This is the soft face between a vacuum plate and the carton it lifts. The plate's underside is 142 x 206 mm with 16 mm corner radii. It has fifteen pockets of 36 x 31 mm with 6 mm corners, spaced 44 mm in three columns and 39 mm in five rows about the centre. Each pocket must stay sealed from its neighbours, as some will be open to the air while others hold.

Eight M4 screws hold the plate, at ±64, ±58.5 and at ±22, ±96; their 2.5 mm hexagon sockets face the carton and must remain reachable. Full vacuum draws the carton up with about 1,060 N. Board is bowed, taped and dusty, and cartons push sideways with about 100 N when the robot brakes. The face wears out and is replaced on site. Order 400 a year, and spares.

The face has to give way to tape and bowed board without letting air through, so I choose a closed-cell EPDM sponge. Open-cell foam would leak from one pocket to the next. It is die-cut from sheet in one stroke, which keeps a replacement cheap, and glued on.

The openings repeat the plate's pockets exactly, so webs 8 mm thick lie on solid metal. The sheet is 12 mm thick. That lets it follow uneven board, while a web only half as tall again as it is thick doesn't fold easily under a sideways push, or when the air in an open cell presses it toward a neighbour under vacuum.

About 125 cm² of foam touch the carton. At 1,060 N that is some 85 kPa, which presses the webs tight.

Eight 6 mm holes let a key reach the screws. They lie just outside the pockets' rounded corners and 4 mm from the outer edge, so each stays ringed by foam.

The part in CadQuery (millimetres):

```python
"""Suction foam."""

import cadquery as cq


def corners(u, v, about=(0, 0)):
    return [(about[0] + a * u, about[1] + b * v) for a, b in ((1, 1), (-1, 1), (-1, -1), (1, -1))]


PAD_W = 142
PAD_L = 206
FOAM_T = 12
FOAM_R = 16
CELLS = (3, 5)
CELL = (36, 31, 6)
CELL_WEB = 8
CELL_STEP = (CELL[0] + CELL_WEB, CELL[1] + CELL_WEB)
KEY_WAY = 6  # a key reaches the screws through the foam
PLATE_SPOTS = corners(PAD_W / 2 - 7, 1.5 * CELL_STEP[1]) + corners(CELL_STEP[0] / 2, PAD_L / 2 - 7)

cells = (
    cq.Workplane("XY")
    .rarray(*CELL_STEP, *CELLS)
    .rect(CELL[0], CELL[1])
    .extrude(FOAM_T)
    .edges("|Z")
    .fillet(CELL[2])
)

key_ways = cq.Workplane("XY").pushPoints(PLATE_SPOTS).circle(KEY_WAY / 2).extrude(FOAM_T)

foam = (
    cq.Workplane("XY")
    .rect(PAD_W, PAD_L)
    .extrude(FOAM_T)
    .edges("|Z")
    .fillet(FOAM_R)
    .cut(cells)
    .cut(key_ways)
)

result = foam
```
